This piece is the top of a prosthetic shin. It joins a four-bar knee to the shin tube. Datum: the tube's axis, at the height of the upper front knee pivot; y to the rear, z up, in mm.

- Front pivot at (−22.4, −48.0): a 10 mm axle turns in two flanged bushes, 12 mm outside, flanges 1 mm. The side links' inner faces are 42.2 apart.
- Rear pivot at (14.3, −68.1): a fixed 10 mm axle, 40 long. The link on it is 19 wide over its flanges and swings against the shin, from leaning 10 degrees rearward to 36 degrees forward. Its toe comes down to z −83 on the axis.
- A spring unit enters from below on the axis: M16 × 1 thread, then a hexagon 19 across flats down to z −213.
- The 30 mm tube ends at z −150 and must be released and turned with a hand tool.

Each step brings 1,330 N and 120 Nm, with 3.3 kN on the front pivot and 2.2 kN on the rear. Rain and sweat. 300 a year.

Two cross pivots, a slot and a round column in one piece would waste much bar, and 300 a year pays for a wax die. So it is investment cast in 316 stainless, then bored, sawn and polished.

The front barrel is 40 mm long, which leaves 0.1 mm of play per side over the bush flanges. The rear cheeks are 7.4 mm thick, with a 19.2 mm slot between them. The slot's floor at z −85 clears the link's toe by 2 mm, and the 11 mm web below it carries the M16 thread.

The column is 38.5 mm outside and hollowed to 33: 120 Nm/2,578 mm³ = 47 MPa. The sunk panels in front are 1 mm deep; even a whole ring that thin would see only 76 MPa. A square band surrounds the tube's shoulder.

The tube sits 40 mm deep in a 30.1 mm bore, slit behind. An M6 bolt closes it through lugs 26 mm high, which run out into the collar and spread the pinch along the tube.

CAD program (CadQuery, mm):

```python
"""Knee body."""

from math import acos, atan2, cos, degrees, dist, radians, sin
import cadquery as cq

TUBE_D = 30
TUBE_PLAY = 0.1
TUBE_LEAD_IN = 0.8
SIDE_LINK_L = 53
SIDE_LINK_LEAN = 25
UPPER_REAR, REAR_LINK_L, REAR_LINK_LEAN = (24, -13), 56, 10
REAR_LINK_T = 17
PIVOT_D = 10
END_PLAY = 0.1
BUSH_D = 12
FLANGE_T = 1
LOCK_SCREW = 4
BARREL_L = 40
BODY_BARREL_D = 19
CHEEKS_W = 34
CHEEK_R = 10
SPOT_FACE_D = 18
SLOT_STOCK = 0.5
SLOT_SAW_D = 50
SLOT_SAW_OFF = 16.5
BODY_SAW = 50
COLUMN_TOP, COLUMN_D, COLLAR_D, BODY_END, RELIEF = -58, 38.5, 37, -190, 1
BAND_W, BAND_DEPTH, BAND_Z, BAND_H, COLLAR_LINE = 42, 40, -151, 13, -172.5
SLOT_FRONT, SLOT_FLOOR, WEB_T, CAVITY_D, HOLLOW_D, HOLLOW_L, TUBE_STOP = -12, -85, 11, 28, 33, 50, -150
SLIT_W = 2
SLIT_TOP = -164
LUG_W = 22
PINCH_AT = (20, -176)
PINCH_D = 6
LUG_H, LUG_BACK, LUG_ROOT, LUG_R, PINCH_SEAT = 26, 27, (17.5, 3), 2, 11  # long lugs that run out into the collar spread the pinch round the tube
HOUSING_THREAD = 16
LOWER_FRONT = (-SIDE_LINK_L * sin(radians(SIDE_LINK_LEAN)), -SIDE_LINK_L * cos(radians(SIDE_LINK_LEAN)))
LOWER_REAR = (UPPER_REAR[0] - REAR_LINK_L * sin(radians(REAR_LINK_LEAN)), UPPER_REAR[1] - REAR_LINK_L * cos(radians(REAR_LINK_LEAN)))
THRUST_W = REAR_LINK_T + 2 * (FLANGE_T + END_PLAY)
SLOT_W = THRUST_W - 2 * SLOT_STOCK
LOCK_X = (THRUST_W + CHEEKS_W) / 4
SLIT_Y = TUBE_D / 2 - 4 + SLOT_SAW_D / 2


def polar(centre, radius, angle):
    return (centre[0] + radius * cos(radians(angle)), centre[1] + radius * sin(radians(angle)))


def across(point, x=0.0):
    """A workplane on a knee axle: its normal runs along +x."""
    return cq.Workplane("YZ", origin=(x, point[0], point[1]))


def pivots_cut(front, rear, saw_angle):
    """Bush seats, the rear axle's hole with its lock screw, and the sawn thrust faces."""
    cut = across(front).circle(BUSH_D / 2).extrude(BARREL_L / 2 + 1, both=True)
    cut = cut.union(across(rear).circle(PIVOT_D / 2).extrude((CHEEKS_W + 1) / 2, both=True))
    for side in (1, -1):
        cut = cut.union(across(rear, side * (CHEEKS_W / 2 + 3)).circle(SPOT_FACE_D / 2).extrude(3, both=True))
    saw = across(polar(rear, SLOT_SAW_OFF, saw_angle)).circle(SLOT_SAW_D / 2).extrude(THRUST_W / 2, both=True)
    lock = (
        cq.Workplane("XZ", origin=(LOCK_X, rear[0] + CHEEK_R, rear[1]))
        .circle(LOCK_SCREW / 2)
        .extrude(CHEEK_R - 1, both=True)
    )
    return cut.union(saw).union(lock)


def relief():
    """The sunk panels on the shin: an almond between two shields, over a diamond."""
    panels = (
        cq.Workplane("XZ")
        .moveTo(0, -120)
        .threePointArc((10, -97), (3.5, -78))
        .threePointArc((0, -79), (-3.5, -78))
        .threePointArc((-10, -97), (0, -120))
        .close()
        .polyline([(0, -125), (-7, -130.5), (0, -136), (7, -130.5)])
        .close()
        .extrude(30)
    )
    shield = (
        cq.Workplane("XZ")
        .moveTo(6, -76)
        .threePointArc((12.5, -97), (3.5, -123))
        .lineTo(12.5, -130)
        .threePointArc((15, -100), (15.5, -68))
        .threePointArc((7.5, -66), (6, -76))
        .close()
        .extrude(30)
    )
    core = cq.Workplane("XY", origin=(0, 0, -150)).circle(COLUMN_D / 2 - RELIEF).extrude(100)
    dimple = cq.Workplane("XY", origin=(0, -COLUMN_D / 2 - 1.5, -72)).sphere(3)
    return panels.union(shield).union(shield.mirror("YZ")).cut(core).union(dimple)


def cheeks():
    """The hull round the front barrel and the rear pivot."""
    front_r, rear_r = BODY_BARREL_D / 2 - 0.8, CHEEK_R
    lean = degrees(atan2(LOWER_REAR[1] - LOWER_FRONT[1], LOWER_REAR[0] - LOWER_FRONT[0]))
    touch = degrees(acos((front_r - rear_r) / dist(LOWER_FRONT, LOWER_REAR)))
    return (
        cq.Workplane("YZ")
        .moveTo(*polar(LOWER_FRONT, front_r, lean - touch))
        .lineTo(*polar(LOWER_REAR, rear_r, lean - touch))
        .threePointArc(polar(LOWER_REAR, rear_r, lean), polar(LOWER_REAR, rear_r, lean + touch))
        .lineTo(*polar(LOWER_FRONT, front_r, lean + touch))
        .threePointArc(polar(LOWER_FRONT, front_r, lean + 180), polar(LOWER_FRONT, front_r, lean - touch))
        .close()
        .extrude(CHEEKS_W / 2, both=True)
    )


def body_casting():
    r, c, band_top = COLUMN_D / 2, COLLAR_D / 2, BAND_Z + BAND_H
    column = (
        cq.Workplane("YZ")
        .polyline([(0, COLUMN_TOP), (r - 3, COLUMN_TOP), (r, COLUMN_TOP - 5), (r, band_top - 3), (c, band_top - 3), (c, COLLAR_LINE + 0.7), (c - 0.5, COLLAR_LINE),
                   (c, COLLAR_LINE - 0.7), (c, BODY_END + 0.6), (c - 0.6, BODY_END), (0, BODY_END)])
        .close()
        .revolve(360, (0, 0), (0, 1))
        .cut(relief())
    )
    band = (
        cq.Workplane("XY", origin=(0, 0, BAND_Z))
        .box(BAND_W, BAND_DEPTH, BAND_H, centered=(True, True, False))
        .edges("|Z")
        .fillet(2)
        .faces(">Z")
        .edges()
        .chamfer(1)
        .cut(cq.Workplane("XY", origin=(0, 0, BAND_Z)).box(BAND_W - 12, BAND_DEPTH, 2, centered=(True, True, False)))
    )
    barrel = across(LOWER_FRONT).circle(BODY_BARREL_D / 2).extrude(BARREL_L / 2, both=True)
    panel = (
        cq.Workplane(cq.Plane(origin=(0, LOWER_FRONT[0], LOWER_FRONT[1]), xDir=(1, 0, 0), normal=(0, -4, 1)))
        .workplane(offset=BODY_BARREL_D / 2 - 1.2)
        .slot2D(30, 9.5)
        .extrude(3)
    )
    lugs = (  # clamp lugs
        cq.Workplane("XY", origin=(0, 0, PINCH_AT[1]))
        .polyline([LUG_ROOT, (LUG_W / 2, LUG_BACK), (-LUG_W / 2, LUG_BACK), (-LUG_ROOT[0], LUG_ROOT[1])])
        .close()
        .extrude(LUG_H / 2, both=True)
        .edges("not <Y")
        .fillet(LUG_R)
    )
    body = column.union(band).union(cheeks()).union(barrel).cut(panel).union(lugs)
    for x in (LUG_W / 2, -LUG_W):
        seat = across((PINCH_AT[0] + PINCH_SEAT / 2, PINCH_AT[1]), x).slot2D(2 * PINCH_SEAT, PINCH_SEAT).extrude(LUG_W / 2)
        body = body.cut(seat)
    return body.cut(body_slot()).cut(body_core())


def body_slot():
    """Room for the rear link, which leans forward over the barrel as the knee bends."""
    return (
        cq.Workplane("YZ")
        .polyline([(SLOT_FRONT, SLOT_FLOOR), (40, SLOT_FLOOR), (40, -30), (SLOT_FRONT - 9, -30), (SLOT_FRONT, -50)])
        .close()
        .extrude(SLOT_W / 2, both=True)
    )


def body_core():
    """The room for the spring housing, and the seat of the 30 mm tube."""
    seat = (TUBE_D + TUBE_PLAY) / 2
    mouth = seat + TUBE_LEAD_IN
    top = SLOT_FLOOR - WEB_T
    return (
        cq.Workplane("YZ")
        .polyline([(0, top), (CAVITY_D / 2, top), (CAVITY_D / 2, TUBE_STOP), (seat, TUBE_STOP),
                   (seat, BODY_END + TUBE_LEAD_IN), (mouth, BODY_END), (0, BODY_END)])
        .close()
        .revolve(360, (0, 0), (0, 1))
    )


thread = cq.Workplane("XY", origin=(0, 0, SLOT_FLOOR)).circle(HOUSING_THREAD / 2).extrude(-2 * WEB_T)
# the column is hollowed to a thin tube
hollow = cq.Workplane("XY", origin=(0, 0, SLOT_FLOOR - WEB_T)).circle(HOLLOW_D / 2).extrude(-HOLLOW_L)
slit = across((SLIT_Y, SLIT_TOP - 25)).slot2D(50 + SLOT_SAW_D, SLOT_SAW_D, 90).extrude(SLIT_W / 2, both=True)

result = (
    body_casting()
    .cut(pivots_cut(LOWER_FRONT, LOWER_REAR, BODY_SAW))
    .cut(thread)
    .cut(hollow)
    .cut(slit)
    .cut(across(PINCH_AT).circle(PINCH_D / 2).extrude(-LUG_W))
    .cut(across(PINCH_AT).circle(PINCH_D / 2 + 0.3).extrude(LUG_W))
)
```
